A contact bridge joins two fixed contacts when a slider lets it. One switch has three, so 90,000 are needed a year. Datum: centre of the bridge, y along it (mm).
- Fixed contacts: Ø3, at y ±6.3.
- Silver tips to be riveted on: head Ø3, shank Ø1.5.
- Slider: 4.4 wide, with a window 3.5 high and at least 5.1 long in the direction of motion. A pip for the spring, Ø1.8, stands 0.6 into the window from the middle of one end. The bridge must go in from the side, then stay in place, with a little play to settle on both contacts.
- Guide walls of the slider: 4.7 apart. Chamber: 17 long.
- Spring behind the middle: Ø3, bore 2.5, about 1.2 N.
- 5 A continuous. The slider may have to tear it off a weld of 10 N, shared by both tips.

Brass C260 conducts well enough here and is cheap to stamp. At 5 A, 12.6 mm of it between the tips loses only about 6 mW.

The blank is 16.2 x 4.3 mm from 0.8 mm strip. Its middle is notched to a waist 3.2 mm high and 4.8 mm long. Lying flat, the 4.3 mm width passes through the 4.5 mm that the slider's pip leaves of the 5.1 mm window; stood up, the waist has 0.15 mm of play above and below, and the taller ends cannot slip out sideways.

When a weld is torn, each tip pulls with 5 N at 4.1 mm from the slider's edge. The waist's section modulus is 3.2 x 0.8² / 6 = 0.34 mm³, so the stress is 60 MPa, far below yield.

Holes of 1.6 mm at y = ±6.3 take the rivets. A half-sheared pip, 1.8 mm across and 0.4 mm high, centres the spring without another part.

The model, in build123d:

```python
"""Bridge. z = 0 is its contact side; the waist rides in the carrier, a half-sheared pip seats the spring"""

from build123d import *

PLAY = 0.15
CARRIER_W = 4.4
WAIST_H = 3.2
STRIP_T = 0.8
CONTACT_Y = 6.3
BRIDGE_L, BRIDGE_H, PIP_D, PIP_H = 16.2, 4.3, 1.8, 0.4
RIVET_HOLE_D = 1.6
GUIDE_W = CARRIER_W + 2 * PLAY


def bridge_plan():
    with BuildSketch() as plan:
        RectangleRounded(BRIDGE_H, BRIDGE_L, 1)
        with GridLocations(WAIST_H + 2, 0, 2, 1):
            RectangleRounded(2, GUIDE_W + 0.1, 0.3, mode=Mode.SUBTRACT)
    return plan.sketch


with BuildPart() as bridge:
    extrude(bridge_plan(), STRIP_T)
    with GridLocations(0, 2 * CONTACT_Y, 1, 2):
        Hole(RIVET_HOLE_D / 2)
    with Locations((0, 0, STRIP_T)):
        Cylinder(PIP_D / 2, 2 * PIP_H)
    Cylinder(PIP_D / 2, 2 * PIP_H, mode=Mode.SUBTRACT)

result = bridge.part
```
